The battery bay of a survey drone opens at the top, and this cover closes it. It continues the fuselage's outer surface, flush with a skin 1.2 mm thick.

From the nose datum, y aft and z up from the floor, the opening's side view runs through (52, 345), (130, 264), (483, 340) and (522, 431), with 16 mm corners at the two lower points. It crosses the whole crown. The body's half width, widest height and crown are 65, 229 and 319 at y 100; 123, 235 and 385 at y 320; 130, 243 and 398 at y 450.

A ledge with a sponge seal, 2 to 7 mm inside the opening's edge, supports it all round. A tongue fixed under its front hooks below the ledge. Two M4 wing screws hold the rear, at y 483 and 59 mm each side of the centre.

Air at 30 m/s lifts it with about 50 N. Sun, rain, daily handling. 150 a year.

A light cover must match a curved fuselage and survive being dropped on gravel. I form it in one piece from polycarbonate, in a hollow mould so that the outer face is the accurate one. White paint, of a kind made for polycarbonate, keeps the sun from turning it brittle. Its lower edge stays above the body's widest line everywhere, so the flanks open toward the edge and the part draws straight out.

The wall is 1.2 mm, the same as the skin beside it. Resting on the same ledge, the two then lie flush. The 50 N of lift spreads over about 0.09 m², or 560 Pa, and lengthwise the cover's arch carries it to tongue and screws. Across, the bare wall would be too weak, since nothing would hold its flanks between them: a slice of the arch, about 120 mm in radius, would spread by some 30 mm a side. The double curvature lessens that, but can't be counted on to keep the edges on their seal. So I bond three hoops inside, at y 190, 315 and 440, cut from 5 mm aluminium plate, 5 mm deep and ending 12 mm above the edge, clear of the ledge. Each is some 85 times as stiff as the 125 mm of wall that it holds, which brings the spread down to about 0.4 mm. Together they weigh about 50 g.

At the rear hoop the battery packs' upper corners lie about 7.8 mm inside the wall. Hoop and glue take 5.5 mm of that, and leave some 2 mm. The glue is an elastic polyurethane of a kind that doesn't craze polycarbonate, at least 0.5 mm thick. It fills the wedge behind the hoops' square edges, up to 2 mm at the front one, and gives way to the 0.2 mm by which the cover outgrows a hoop at each end when it warms by 40 degrees.

The router trims the edge 0.7 mm inside the opening, which allows for scatter in forming and trimming and still covers the seal. Two 4.5 mm holes, drilled square to the surface, give the M4 screws 0.25 mm of room all round.

The model, in FreeCAD:

```python
"""Cabin hatch with the three hoops that are bonded in it, standing on its sill: the origin lies in the middle of the aircraft at y 130, z 264 from the brief's datum.
X points to the left, and Y runs aft along the sill, which rises by 12.15 degrees."""

import math
import FreeCAD as App
import Part
from FreeCAD import Vector

WALL = 1.2  # fuselage, hatches, tail cone and booms
SEAM = 0.7  # gap round a hatch
FUSELAGE = ((6, 9, 223, 241, 232, 2, 2), (40, 34, 208, 279, 231, 2, 2.2), (100, 65, 190, 319, 229, 2.1, 2.3),
            (200, 100, 172, 358, 230, 2.2, 2.4), (320, 123, 166, 385, 235, 2.3, 2.5), (450, 130, 168, 398, 243, 2.3, 2.5),
            (600, 127, 176, 399, 251, 2.3, 2.5), (760, 117, 186, 392, 261, 2.3, 2.5), (920, 99, 199, 381, 273, 2.3, 2.5),
            (1070, 77, 216, 367, 286, 2.2, 2.3), (1220, 58, 236, 353, 295, 2.1, 2.1), (1400, 44, 254, 342, 298, 2, 2),
            (1600, 37, 264, 338, 301, 2, 2), (1765, 34, 268, 336, 302, 2, 2))
CABIN_HATCH = ((52, 345), (130, 264), (483, 340), (522, 431))  # side view: front edge, sill, rear edge
HATCH_CORNER = 16
HATCH_SCREW = (59, 483)  # x, y
HOOP_Y, HOOP, HOOP_END = (190, 315, 440), 5, 12  # aluminium hoops keep the flanks from spreading: places, side of their square section, height of their ends above the cover's edge
GLUE = 0.5  # elastic, between hoops and cover


def peg(d, a, b):
    return Part.makeCylinder(d / 2, (b - a).Length, a, b - a)


def other(v):
    """The same point or direction on the right-hand side."""
    return Vector(-v.x, v.y, v.z)


def lengths(points):
    """Running length along a line of points."""
    run = [0]
    for a, b in zip(points, points[1:]):
        run.append(run[-1] + math.dist(a, b))
    return run


def interval(marks, s):
    """Index of the last mark that is not beyond s."""
    return sum(m <= s for m in marks) - 1


def fair(rows):
    """Natural cubic splines through a table of lines: the knots, and the row at any place between them."""
    knots = lengths([r[:2] for r in rows])
    steps, count, bends = [b - a for a, b in zip(knots, knots[1:])], len(rows), []
    for column in zip(*rows):
        lead, rest, m = [0] * count, [0] * count, [0] * count
        for i in range(1, count - 1):
            pivot = 2 * (steps[i - 1] + steps[i]) - steps[i - 1] * lead[i - 1]
            kink = (column[i + 1] - column[i]) / steps[i] - (column[i] - column[i - 1]) / steps[i - 1]
            lead[i], rest[i] = steps[i] / pivot, (6 * kink - steps[i - 1] * rest[i - 1]) / pivot
        for i in range(count - 2, 0, -1):
            m[i] = rest[i] - lead[i] * m[i + 1]
        bends.append(m)

    def row(s):
        i = min(max(interval(knots, s), 0), count - 2)
        b = (s - knots[i]) / steps[i]
        a = 1 - b
        return [a * p + b * q + ((a ** 3 - a) * m[i] + (b ** 3 - b) * m[i + 1]) * steps[i] ** 2 / 6 for p, q, m in zip(rows[i], rows[i + 1], bends)]
    return knots, row


knots, row = fair(FUSELAGE)


def solve(rising, target, low, high):
    for _ in range(26):
        middle = (low + high) / 2
        low, high = (middle, high) if rising(middle) < target else (low, middle)
    return (low + high) / 2


def station(y):
    return solve(lambda s: row(s)[0], y, -8, knots[-1] + 8)


def surface(s, t):
    y, half, belly, crown, widest, above, below = row(s)
    c, u = math.cos(t), math.sin(t)
    n, high = (above, crown - widest) if u > 0 else (below, widest - belly)
    r = (abs(c) ** n + abs(u) ** n) ** (-1 / n)
    return half * r * c, y, widest + high * r * u


def skin_point(y, t, inset=0):
    """The point at y that lies inset under the skin, at angle t above the widest line; and the outward normal."""
    s = station(y)
    for _ in range(4 if inset else 1):
        p = surface(s, t)
        a = [(q - o) / 0.01 for q, o in zip(surface(s + 0.01, t), p)]
        b = [q - o for q, o in zip(surface(s, t + 0.001), surface(s, t - 0.001))]
        n = (a[1] * b[2] - a[2] * b[1], a[2] * b[0] - a[0] * b[2], a[0] * b[1] - a[1] * b[0])
        n = [v / math.hypot(*n) for v in n]
        s += (y - p[1] + inset * n[1]) / a[1]
    return (p[0] - inset * n[0], y, p[2] - inset * n[2]), n


def top_at(x, y):
    """The point at x and y on the crown; and the outward normal."""
    return skin_point(y, solve(lambda t: -skin_point(y, t)[0][0], -x, 0, math.pi / 2))


def ring_points(y, inset):
    """Forty points at even steps round the section, from its right-hand side."""
    turns = [math.pi * (k / 120 - 0.5) for k in range(121)]
    at = station(y)
    run = lengths([surface(at, t) for t in turns])
    half = []
    for k in range(21):
        s = run[-1] * k / 20
        i = min(interval(run, s), 119)
        t = turns[i] + math.pi / 120 * (s - run[i]) / (run[i + 1] - run[i])
        half.append(skin_point(y, t, inset)[0])
    points = half + [(-x, y, z) for x, _, z in half[-2:0:-1]]
    return points[30:] + points[:30]


def ring(points):
    curve = Part.BSplineCurve()
    curve.interpolate(Points=[Vector(*p) for p in points], PeriodicFlag=True,
                      Parameters=[float(k) for k in range(len(points) + 1)])
    return Part.Wire([curve.toShape()])


def hull(y0, y1, inset=0):
    """The solid inside the skin, less inset, from y0 to y1."""
    first, last = station(y0), station(y1)
    marks = [first, *(k for k in knots if first + 9 < k < last - 9), last]
    parts = [max(3, math.ceil((b - a) / 60)) for a, b in zip(marks, marks[1:])]
    places = [row(a + (b - a) * k / n)[0] for a, b, n in zip(marks, marks[1:], parts) for k in range(n)]
    return Part.makeLoft([ring(ring_points(y, inset)) for y in (y0, *places[1:], y1)], True, False, False, 8)


def from_side(face, x=(-400, 400)):
    """A side view, drawn in (y, z), carried across the aircraft."""
    return face.translated(Vector(x[0], 0, 0)).extrude(Vector(x[1] - x[0], 0, 0))


def sill_at(outline):
    """Frame of a hatch's sill: Y along it, Z out of the cabin."""
    (y0, z0), (y1, z1) = outline[1:3]
    return App.Placement(Vector(0, y0, z0), App.Rotation(Vector(1, 0, 0), math.degrees(math.atan2(z1 - z0, y1 - y0))))


def hatch_view(outline, gap):
    """The hatch's opening, less a gap all round, with its two lower corners rounded."""
    corners = [Vector(0, y, z) for y, z in (*outline, (outline[0][0], 450))]
    radius = HATCH_CORNER - gap
    bends = []
    for i, corner in enumerate(corners):
        a = (corners[i - 1] - corner).normalize()
        b = (corners[(i + 1) % len(corners)] - corner).normalize()
        half = a.getAngle(b) / 2
        inward = (a + b).normalize()
        p = corner + inward * (gap / math.sin(half))
        if i in (1, 2):
            reach = radius / math.tan(half)
            bends.append([p + a * reach, p + inward * (radius / math.sin(half) - radius), p + b * reach])
        else:
            bends.append([p])
    edges = []
    for bend, following in zip(bends, bends[1:] + bends[:1]):
        if len(bend) == 3:
            edges.append(Part.Arc(*bend).toShape())
        edges.append(Part.LineSegment(bend[-1], following[0]).toShape())
    return Part.Face(Part.Wire(edges))


def hatch_span(outline):
    return outline[0][0], outline[3][0] + 10


def make_hoop(y):
    """A hoop with its glue. It is cut from plate with square edges, and follows the wall at its front face, where the cover is narrower; glue fills the gap there and the wedge behind."""
    inside = Part.Face(ring(ring_points(y - HOOP / 2, WALL + GLUE + HOOP)))
    hoop = hull(y - HOOP / 2, y + HOOP / 2, WALL / 2)  # reaches half-way into the wall, so that both become one solid
    hoop = hoop.cut(inside.translated(Vector(0, -1, 0)).extrude(Vector(0, HOOP + 2, 0)))
    return hoop.common(from_side(hatch_view(CABIN_HATCH, SEAM + HOOP_END)))


outline = CABIN_HATCH
at, normal = (Vector(*v) for v in top_at(*HATCH_SCREW))
holes = [(at, normal), (other(at), other(normal))]

(y0, y1), into = hatch_span(outline), sill_at(outline).inverse()
hoops = [make_hoop(y) for y in HOOP_Y]
cover = hull(y0, y1)
cover = cover.cut(hull(y0 - 0.5, y1 + 0.5, WALL))
cover = cover.common(from_side(hatch_view(outline, SEAM)))
for p, n in holes:
    cover = cover.cut(peg(4.5, p + n * 3, p - n * 4))
cover = cover.fuse(hoops).removeSplitter()

result = cover.transformed(into.toMatrix())
Part.show(result)
```
